A swing handle turns a spindle that must stop after exactly 90°, clockwise on some doors and anticlockwise on others. This part sets the stops, and the fitter must be able to change the hand with no extra parts.

Datum is the spindle's axis and the rear end of its bearing. The spindle's seat is 15 mm in diameter, with four keyways 3 mm wide, cut to 5.9 mm radius, a quarter turn apart. A circlip sits 6 mm behind the bearing; a wave spring under the spindle's head pulls it forward against this part, and lets the gap open by up to 0.3 mm. On the bearing's end stand two opposite stops, each 66° wide, from 9.3 to 11.2 mm radius and 5.7 mm high. With the handle shut, the keyways stand 45° from the stops' middles. Nothing may reach beyond 11.7 mm radius.

A hard pull on the handle gives 14 N·m. The stops are glass-filled nylon. Indoor use; 10,000 a year.

Two stops of 66° leave two gaps of 114°. A lug 24° wide then travels 90°, so I use two opposite lugs and share the load. They sit in line with two opposite keys. Refitting the washer one keyway on moves them to the other end of their gaps, and the handle turns the other way.

At 14 N·m each lug presses with 14,000 / (2 x 10.2) = 690 N. Over the 1.6 x 5.7 mm between its rounded corners that is 75 MPa on the nylon, so the washer uses the full 6 mm up to the circlip.

The disc has 9.1 mm radius and clears the stops by 0.2 mm; the lugs reach 11.3 mm. Four keys, 2.8 mm wide, fit the keyways.

The whole part is one flat profile. At 10,000 a year, pressing and sintering it in steel gives keys and lugs without cutting. It is then blackened.

The part in OpenSCAD (millimetres):

```openscad
// Stop washer. Refitted a quarter turn on, it changes the hand.

$fn = 96;

TUBE_D = 22.6;
PLAY = 0.2;
SWING = 90;
STOP_T = 6;
STOP_R = 9.1;
STOP_ANGLE = 24;
SEAT_D = 15;
KEYWAY_W = 3;  // four keyways drive the stop washer
KEYWAY_R = 5.9;

// Gives a point about the origin; angle is measured anticlockwise from straight up.
function polar(radius, angle) = [-radius * sin(angle), radius * cos(angle)];

module fillet_outer(r) {
    offset(r = r) offset(delta = -r) children();
}

module fillet_inner(r) {
    offset(r = -r) offset(delta = r) children();
}

module keyed_seat(play = 0) {
    difference() {
        circle(d = SEAT_D + play);
        for (angle = [45 : 90 : 315])
            rotate(angle)
                translate([KEYWAY_R + play / 2 + SEAT_D / 4, 0])
                    fillet_outer(0.5)
                        square([SEAT_D / 2, KEYWAY_W - play], center = true);
    }
}

half = STOP_ANGLE / 2;

module flat() {
    circle(r = STOP_R);
    intersection() {
        circle(d = TUBE_D);
        for (turn = [0, 180]) {
            middle = turn - SWING / 2;
            polygon([
                [0, 0],
                polar(TUBE_D, middle - half),
                polar(TUBE_D, middle + half)
            ]);
        }
    }
}

module washer() {
    linear_extrude(height = STOP_T)
        difference() {
            fillet_inner(0.3) fillet_outer(0.3) flat();
            keyed_seat(PLAY);
        }
}

washer();
```
